This is the left side member of a router's welded bed, 60 a year, held between two end plates 1,184 mm apart and carrying both a guide rail and the table's edge. Take the rail's centre line at mid-length as datum, on the back of its 30 mm wide pad: the pad is welded to the member's outer face and then tapped right through, M5 at 60 mm pitch from 30 to 570 mm either way. Five table pads, 36 x 30 mm, are welded on 71 mm above the datum and 25 mm inboard, at -570, -297, -25, 247 and 520 mm (front negative), with M6 screws that reach 3 mm below them; a moving tie passes 32 mm below the datum, and the gantry puts up to 900 N on the rail anywhere along it.

The member is a beam on two supports with a rolling load, so depth matters most. The table pads and the tie leave 103 mm of height. A stock 100 x 50 x 3 mm tube fills that to within 3 mm, and its 50 mm width puts the table pads over its middle.

With 900 N at mid-length it bends 900 x 1,184³ / (48 x 210,000 x 1.06 x 10⁶) = 0.14 mm. S235 welds readily to the pads and end plates. Sawing to 1,184 mm and drilling are all it needs, since the accurate seats are on the pads.

The holes give room to threads made later. Twenty of 5.5 mm in the outer wall let the M5 tap run out behind the rail pad. Five of 6.6 mm in the top wall take the tips of the table's M6 screws. All are drilled in a jig before welding.

The model, in build123d:

```python
"""Bed side left, about the middle of the tube, which lies 25 mm inboard of the rail's datum and 21 mm above it; x points inboard, y to the rear and z up."""

from build123d import *

UP = (0, 0, 1)
RIGHT = (1, 0, 0)
CUT = Mode.SUBTRACT
CLEAR = {3: 3.4, 4: 4.5, 5: 5.5, 6: 6.6, 8: 9.0}
RIVET_NUT = {4: (6.0, 4.5, 10.5), 6: (9.0, 6.5, 14.5), 8: (11.0, 8.0, 17.5)}
BED_MID, BED_HALF = 25, 600
BED_END = 8
BED_INSIDE = BED_HALF - BED_END
SIDE_Z = 600
SIDE_SECTION = (50, 100, 3)
Y_RAIL_Z = 579
Y_RAIL = 2 * BED_HALF
Y_SWITCH_AT = (147, 616)
DOG_THROW = 2
BEARER_Y = (-545, -272, 0, 272, 545)
RAIL_PITCH = 60


def on(x, y, z, way=UP, across=None):
    """A place whose z points along way, and whose x along across."""
    return Location(Plane((x, y, z), x_dir=across, z_dir=way))


def rod(d, z0, z1, where=(Location(),), mode=Mode.ADD):
    with Locations(*[place * Pos(0, 0, (z0 + z1) / 2) for place in where]):
        Cylinder(d / 2, abs(z1 - z0), mode=mode)


def holes(d, depth, where):
    rod(d, 0, -depth, where, CUT)


def tube(plane, w, h, wall, length):
    """Cold-formed hollow section to EN 10219, about plane."""
    with BuildSketch(plane) as sketch:
        RectangleRounded(w, h, 2 * wall)
        RectangleRounded(w - 2 * wall, h - 2 * wall, wall, mode=CUT)
    extrude(sketch.sketch, length / 2, both=True)


def rail_holes(length):
    count = int(length - 10) // RAIL_PITCH + 1
    return [(k - (count - 1) / 2) * RAIL_PITCH for k in range(count)]


def bed_side(dogs):
    w, h, wall = SIDE_SECTION
    with BuildPart() as part:
        tube(Plane.XZ, w, h, wall, 2 * BED_INSIDE)
        holes(CLEAR[5], wall, [on(w / 2, y, Y_RAIL_Z - SIDE_Z, RIGHT) for y in rail_holes(Y_RAIL)])  # where the tap runs out behind the rail's pad
        holes(CLEAR[6], wall, [on(0, y - BED_MID, h / 2) for y in BEARER_Y])  # under the table's pads
        for y in dogs:
            holes(RIVET_NUT[6][0], wall, [on(w / 2, y - BED_MID, Y_SWITCH_AT[1] - DOG_THROW - SIDE_Z, RIGHT)])
    return part.part


piece = bed_side(())

with BuildPart() as part:
    add(mirror(piece, Plane.YZ, mode=Mode.PRIVATE))

result = part.part
```
